In the base of a desk-top robot arm, three identical pieces stack up to 24 mm and keep the base gearbox from turning while it drives the arm with up to 1.2 N m. From the arm's turning axis, the base has tapering posts, 5.8 mm across at the foot, at (-35, 0), (21, -32) and (21, 32), and a battery box whose 2.1 mm front wall begins at x = 32 and has an 8.4 mm slot on the centreline. The gearbox passes through all three: flats at x = ±21, ends on 31.5 mm radii about (0, 0) and (0, 8.5), and a motor bay from x = -16.5 to 7.5 that reaches y = -29; the drum they form is 100 mm across, and 180,000 pieces are needed a year.

The piece has to hold a gearbox by its outline. The flats are 38 mm long, so 1.2 N m is a couple of about 32 N, shared by three plates. ABS is ample, and at 180,000 a year it is injection moulded.

The plate is a 100 mm disc, 4 mm high, cut off at x = 31.6 in front of the battery box. Its window follows the gearbox with about 0.2 mm of clearance all round. A solid 4 mm plate would sink and cool slowly, so the top is hollowed to a 1.6 mm floor, with a wall round the window and 1.4 mm ribs out to the rim.

Three 9 mm bosses rise to 8 mm and carry the next plate, which makes three plates 24 mm high without spacers. Their holes are 6.1 mm at the mouth and taper with the posts. An 8 mm tab enters the slot in the battery box. Everything draws straight up, so the mould needs no slides.

The part in OpenSCAD (millimetres):

```openscad
// Drum plate.

$fn = 180;

DRAFT = 0.6;
LEAD_IN = 0.3;
WALL = 1.8;
THIN = 1.6;
SEAT_BOSS = 8.4;
BOX_R = 31.5;
BOX_REAR_CENTRE = -8.5;
BOX_HALF = 21;
BAY_END = 29;
BAY_HALF = 12;
MOTOR_Y = 4.5;
DRUM_D = 100;
BOX_FRONT = 32;
POSTS = [[-35, 0], [21, -32], [21, 32]];
POST_D = 5.6;
PLATE_PITCH = 8;
PLATE_H = 4;
PLATE_TAB = 8;

RIM_R = 0.6;
flat = BOX_FRONT - 0.4;
eps = 0.01;

// How far a drafted wall leans in over a height h.
function lean(h) = h * tan(DRAFT);

module bar(x0, x1, y0, y1, r = 0) {
    offset(r = r) offset(delta = -r)
        translate([x0, y0]) square([x1 - x0, y1 - y0]);
}

// A convex outline drawn up from z0 to z1, offset by d0 at the bottom and d1 at the top.
module taper(z0, z1, d0 = 0, d1 = 0) {
    hull() {
        translate([0, 0, z0]) linear_extrude(eps) offset(delta = d0) children();
        translate([0, 0, z1 - eps]) linear_extrude(eps) offset(delta = d1) children();
    }
}

// A round boss, d across at its foot z0.
module post(d, z0, z1) {
    translate([0, 0, z0 - eps])
        cylinder(h = z1 - z0 + eps, r1 = d / 2, r2 = d / 2 - lean(z1 - z0));
}

// A through hole, d across at its mouth z0, with a lead-in there.
module bore(d, z0, z1, lead) {
    r = d / 2 - lean(z1 - z0);
    rotate_extrude()
        polygon([
            [0, z0 - eps], [d / 2 + lead + eps, z0 - eps], [d / 2, z0 + lead],
            [r, z1 + eps], [0, z1 + eps]
        ]);
}

module gearbox_plan(inset = 0) {
    r = BOX_R - inset;
    intersection() {
        circle(r);
        translate([BOX_REAR_CENTRE, 0]) circle(r);
        bar(-2 * r, 2 * r, inset - BOX_HALF, BOX_HALF - inset);
    }
}

module bay_plan(inset = 0) {
    bar(10, BAY_END - inset, MOTOR_Y - BAY_HALF + inset, MOTOR_Y + BAY_HALF - inset, 2.5 - inset);
}

// The base gearbox: it lies gear face up, with its motor toward -y.
module base_gearbox(inset, z0, z1, d0) {
    rotate(-90) mirror([0, 1, 0]) {
        taper(z0, z1, d0) gearbox_plan(inset);
        taper(z0, z1, d0) bay_plan(inset);
    }
}

module spokes(angles, r0, r1, width, z0, z1, d0) {
    for (a = angles)
        rotate(a) taper(z0, z1, d0) bar(r0, r1, -width / 2, width / 2);
}

// The drum's disc, with a drafted wall and a rounded top rim.
module rounded_disc() {
    z = PLATE_H - RIM_R;
    r = DRUM_D / 2 - lean(z) - RIM_R / cos(DRAFT);
    steps = 12;
    rotate_extrude()
        polygon(concat(
            [[0, 0], [DRUM_D / 2, 0]],
            [for (i = [0 : steps])
                let (a = DRAFT + (90 - DRAFT) * i / steps)
                [r + RIM_R * cos(a), z + RIM_R * sin(a)]],
            [[0, PLATE_H]]
        ));
}

module blank() {
    intersection() {
        rounded_disc();
        taper(-eps, PLATE_H + eps, 0, -lean(PLATE_H))
            bar(-DRUM_D, flat, -DRUM_D, DRUM_D);
    }
    taper(0, PLATE_H, 0, -lean(PLATE_H))
        bar(flat - 1, flat + 4, -PLATE_TAB / 2, PLATE_TAB / 2);
}

// The hollows between the rim, the gearbox wall and the spokes.
module web() {
    d = lean(PLATE_H - THIN);
    difference() {
        taper(THIN, PLATE_H + eps, -d)
            intersection() {
                circle(DRUM_D / 2 - WALL);
                bar(-DRUM_D, flat - WALL, -DRUM_D, DRUM_D);
            }
        base_gearbox(-WALL, THIN - eps, PLATE_H + 2 * eps, d);
        spokes([85, 130, 180, 230, 275], 20, DRUM_D / 2, 1.4, THIN - eps, PLATE_H + 2 * eps, d);
    }
}

module drum_plate() {
    difference() {
        union() {
            difference() {
                blank();
                web();
            }
            for (p = POSTS)
                translate(p) post(SEAT_BOSS + 0.6, THIN, PLATE_PITCH);
        }
        base_gearbox(-0.25, -eps, PLATE_H + eps, -lean(PLATE_H));
        for (p = POSTS)
            translate(p) bore(POST_D + 0.5, 0, PLATE_PITCH, LEAD_IN);
    }
}

drum_plate();
```
